This plate is the backbone of a 99 g racing quadcopter; it carries everything else. Datum: plate centre, nose toward -y.

- Motors: axes at (±35.5, ±27.5), each on four M2 screws on a 9 mm circle, at 45° to a mount axis that points outward 35.3° from the x axis.
- Under each motor a guard with a 4.4 mm pilot on the motor axis and a 2.1 mm peg 6 mm out along the mount axis.
- Circuit boards: M2 at (±10, ±10).
- Cage posts: M2 at (±6.6, -32.5) and (±6, 20).
- Below hangs a pack 17 mm wide, in a strap 10 × 1 mm that rises at x = ±8.5, centred on y = 0.
- Two 1.7 mm power leads must be tied down at the tail.

Worst load: 12 N upward, 31 mm outward of a motor axis. Use is in halls and on dry grass. Price ranks our tender; 3,000 a year.

The knock decides the section. The arms are 10 mm wide and meet a round waist of 38 mm. From the load to the arm's root is 56 mm, so 2.5 mm of thickness sees 12 × 56 / 10.4 = 65 MPa; 2 mm would see 101. Phenolic laminate breaks near 110 MPa and costs far less than carbon sheet, so I take it and accept failure at about 20 N.

The plate is flat, so it is drilled and routed from sheet in one setting. Hollow corners get 1.5 mm fillets, which let the cutter round and ease the arm's root. At 2 mm they wouldn't all fit: between an arm and the tail or nose, two fillets would take 2.5 mm of the waist's edge, which is only 2.2 to 2.3 mm long there, so one corner of each of these four pairs would stay sharp. At 1.5 mm, two take 1.9 mm.

Each arm ends in a 17 mm pad with a 4.5 mm pilot hole and 2.2 mm holes for peg and screws. The strap passes two slots 13 × 2.2 mm. At the tail, a 5 × 2.2 mm slot leaves a 4 mm bar for the cable tie. Lugs of 3 mm radius carry the front posts, with a 7.2 mm notch between them. Three 7 mm windows take out about 0.4 g.

The part in FreeCAD (millimetres):

```python
"""Bottom plate."""

import math
import FreeCAD as App
import Part
from FreeCAD import Vector

MOTOR_X, MOTOR_Y = 35.5, 27.5
ARM_LENGTH = math.hypot(MOTOR_X, MOTOR_Y)
ARM_ANGLE = math.degrees(math.atan2(MOTOR_Y, MOTOR_X))
ARM_WAYS = (180 - ARM_ANGLE, 180 + ARM_ANGLE, ARM_ANGLE, -ARM_ANGLE)
M2_CLEAR = 2.2
PLATE_T = 2.5
ARM_W, MOTOR_PAD_D, WAIST_D, PLATE_FILLET = 10, 17, 38, 1.5  # two fillets share the waist's short edge between an arm and the tail or nose
LUG_R, NOSE_NOTCH_W, NOSE_NOTCH_Y = 3, 7.2, -31.5
TAIL_W, TAIL_END, TAIL_R = 19, 28.5, 4
MOTOR_PCD, PILOT_HOLE_D, PEG_AT = 9, 4.5, 6  # 11-series motor mount: four M2 on a 9 mm circle; two more holes locate the guard
MOUNT_TWIST = 2.5  # each mount is turned toward the craft's side, where the guards meet
STACK_PITCH = 20  # 20 x 20 board mount
STRAP_SLOT_X, STRAP_SLOT_L, STRAP_SLOT_W = 9.2, 13, 2.2
TIE_SLOT_L, TIE_SLOT_W, TIE_BAR = 5, 2.2, 4  # the power leads are tied to the bar behind the slot
WINDOW_D, WINDOWS = 7, ((0, 0), (0, -13), (0, 13))
FRONT_POST, REAR_POST = (6.6, -32.5), (6, 20)
POSTS = [(side * x, y) for x, y in (FRONT_POST, REAR_POST) for side in (-1, 1)]
STACK = [(sx * STACK_PITCH / 2, sy * STACK_PITCH / 2) for sx in (-1, 1) for sy in (-1, 1)]


def turn(angle):
    """A turn about z."""
    return App.Placement(Vector(0, 0, 0), App.Rotation(Vector(0, 0, 1), angle))


def move(x, y, z=0.0):
    return App.Placement(Vector(x, y, z), App.Rotation())


def arm(way, z=0.0):
    """The end of an arm: x points outward along it."""
    return turn(way) * move(ARM_LENGTH, 0, z)


def motor_side(way):
    """The signs of x and y in the quarter where an arm lies."""
    return math.copysign(1, math.cos(math.radians(way))), math.copysign(1, math.sin(math.radians(way)))


def mount(way, z=0.0):
    """The place of a motor and its guard."""
    return arm(way, z) * turn(-MOUNT_TWIST * math.prod(motor_side(way)))


def nose():
    """The nose, with its two lugs and the notch between them."""
    x, y = FRONT_POST
    side, notch = x + LUG_R, NOSE_NOTCH_W / 2
    right, left = Vector(side, 0, 0), Vector(-side, 0, 0)
    right_out, right_in = Vector(side, y, 0), Vector(notch, y, 0)
    left_out, left_in = Vector(-side, y, 0), Vector(-notch, y, 0)
    notch_right, notch_left = Vector(notch, NOSE_NOTCH_Y, 0), Vector(-notch, NOSE_NOTCH_Y, 0)
    edges = [
        Part.LineSegment(left, right),
        Part.LineSegment(right, right_out),
        Part.Arc(right_out, Vector(x, y - LUG_R, 0), right_in),
        Part.LineSegment(right_in, notch_right),
        Part.Arc(notch_right, Vector(0, NOSE_NOTCH_Y + notch, 0), notch_left),
        Part.LineSegment(notch_left, left_in),
        Part.Arc(left_in, Vector(-x, y - LUG_R, 0), left_out),
        Part.LineSegment(left_out, left),
    ]
    wire = Part.Wire([edge.toShape() for edge in edges])
    return Part.Face(wire).extrude(Vector(0, 0, PLATE_T))


def tail():
    body = Part.makeBox(TAIL_W, TAIL_END, PLATE_T, Vector(-TAIL_W / 2, 0, 0))
    ends = [e for e in body.Edges if e.BoundBox.ZLength > PLATE_T / 2 and e.CenterOfMass.y > TAIL_END / 2]
    return body.makeFillet(TAIL_R, ends)


def bottom_body():
    waist = Part.makeCylinder(WAIST_D / 2, PLATE_T)
    waist.Placement = turn(90)  # keeps the seam inside the tail
    parts = [nose(), tail()]
    for way in (ARM_ANGLE, -ARM_ANGLE):
        bar = Part.makeBox(2 * ARM_LENGTH, ARM_W, PLATE_T, Vector(-ARM_LENGTH, -ARM_W / 2, 0))
        bar.Placement = turn(way) * bar.Placement
        parts.append(bar)
    for way in ARM_WAYS:
        pad = Part.makeCylinder(MOTOR_PAD_D / 2, PLATE_T)
        pad.Placement = arm(way) * turn(180)  # keeps the seam inside the arm
        parts.append(pad)
    body = waist.multiFuse(parts).removeSplitter()

    # the upright edges at the ends of the tail and nose are smooth; all others are hollow corners
    corners = []
    for edge in body.Edges:
        x, y = abs(edge.CenterOfMass.x), abs(edge.CenterOfMass.y)
        if edge.BoundBox.ZLength > PLATE_T / 2 and (x > WAIST_D / 2 or y < WAIST_D / 2):
            corners.append(edge)
    return body.makeFillet(PLATE_FILLET, corners)


def hole(diameter, place):
    """A cutter for a round hole through the plate."""
    p = place.Base
    return Part.makeCylinder(diameter / 2, PLATE_T + 2, Vector(p.x, p.y, -1))


def slot(length, width, place):
    """A cutter for a slot through the plate, long in x before it is placed."""
    r, c = width / 2, (length - width) / 2
    a, b = Vector(-c, -r, -1), Vector(c, -r, -1)
    d, e = Vector(c, r, -1), Vector(-c, r, -1)
    edges = [
        Part.LineSegment(a, b),
        Part.Arc(b, Vector(c + r, 0, -1), d),
        Part.LineSegment(d, e),
        Part.Arc(e, Vector(-c - r, 0, -1), a),
    ]
    wire = Part.Wire([edge.toShape() for edge in edges])
    cutter = Part.Face(wire).extrude(Vector(0, 0, PLATE_T + 2))
    return cutter.transformed(place.toMatrix())


MOTOR_HOLES = [turn(angle) * move(MOTOR_PCD / 2, 0) for angle in (45, 135, 225, 315)]
STRAP_SLOTS = [move(side * STRAP_SLOT_X, 0) * turn(90) for side in (-1, 1)]
PEG = move(PEG_AT, 0)
TIE_SLOT = (0, TAIL_END - TIE_BAR - TIE_SLOT_W / 2)

cutters = []
for way in ARM_WAYS:
    cutters.append(hole(PILOT_HOLE_D, mount(way)))
    cutters += [hole(M2_CLEAR, mount(way) * place) for place in MOTOR_HOLES + [PEG]]
cutters += [hole(M2_CLEAR, move(x, y)) for x, y in STACK + POSTS]
cutters += [hole(WINDOW_D, move(x, y)) for x, y in WINDOWS]
cutters += [slot(STRAP_SLOT_L, STRAP_SLOT_W, place) for place in STRAP_SLOTS]
cutters.append(slot(TIE_SLOT_L, TIE_SLOT_W, move(*TIE_SLOT)))

result = bottom_body().cut(cutters)
Part.show(result)
```
